A lead screw racks a circuit breaker in and out of its cubicle. It turns in a bronze bearing on a crossbeam. When the breaker is racked out, the screw is pulled back through that bearing, and this part has to stop it.

Datum is the bearing's front face. The screw's journal, 15.9 mm thick, comes out of it and ends 29 mm in front; keep at least 16 mm of that end free for the crank. A 5 mm cross hole goes through the journal 6.3 mm from the face. The part should run 0.3 mm clear of the bearing. The bearing's face is 34 mm across there, and ribs lie 20 mm above and below the axis, each with a 6.5 mm hole in line with the cross hole, through which a pin can be driven.

Normal pull is 1500 N. A crank forced with 25 N m against a jam gives about 6.4 kN, which must do no damage. Dusty, sometimes damp; 1500 a year.

The pull must pass from the screw into a flat ring face on the bronze, so the part is a plain collar, 26 mm across and 12 mm long. It is turned from free-cutting steel, zinc plated, and held by a 5 mm spring pin through collar and journal.

Its 16 mm bore slides over the journal. Inside the 0.5 mm chamfer, the face that meets the bearing is a ring of 25 over 16 mm, or 290 mm². A forced crank loads it with 6400 / 290 = 22 MPa, and normal racking with 5 MPa.

The wall is 5 mm thick, which gives the pin its hold: 6400 / (2 x 5 x 5) = 128 MPa where it bears on the collar's two sides.

The cross hole is in the middle of the length, so the collar fits either way round. With the 0.3 mm gap it ends 12.3 mm from the bearing, and 16.7 mm of the screw stays free for the crank.

CAD program (build123d, mm):

```python
"""Screw collar. Its middle is the origin, 6.3 mm in front of the bearing's face; z runs along the screw."""

from build123d import *

SCREW_JOURNAL_D = 16
SCREW_COLLAR_L = 12
CUT = Mode.SUBTRACT


def xz(y=0.0):
    return Plane.XZ.offset(-y)


def circles(places, d, plane=Plane.XY):
    with BuildSketch(plane) as sketch:
        with Locations(*places):
            Circle(d / 2)
    return sketch.sketch


ORIGIN = [(0, 0)]

with BuildPart() as part:
    Cylinder(13, SCREW_COLLAR_L)
    chamfer(part.edges().filter_by(GeomType.CIRCLE), 0.5)
    Hole(SCREW_JOURNAL_D / 2)
    extrude(circles(ORIGIN, 5, xz()), 13, both=True, mode=CUT)

result = part.part
```
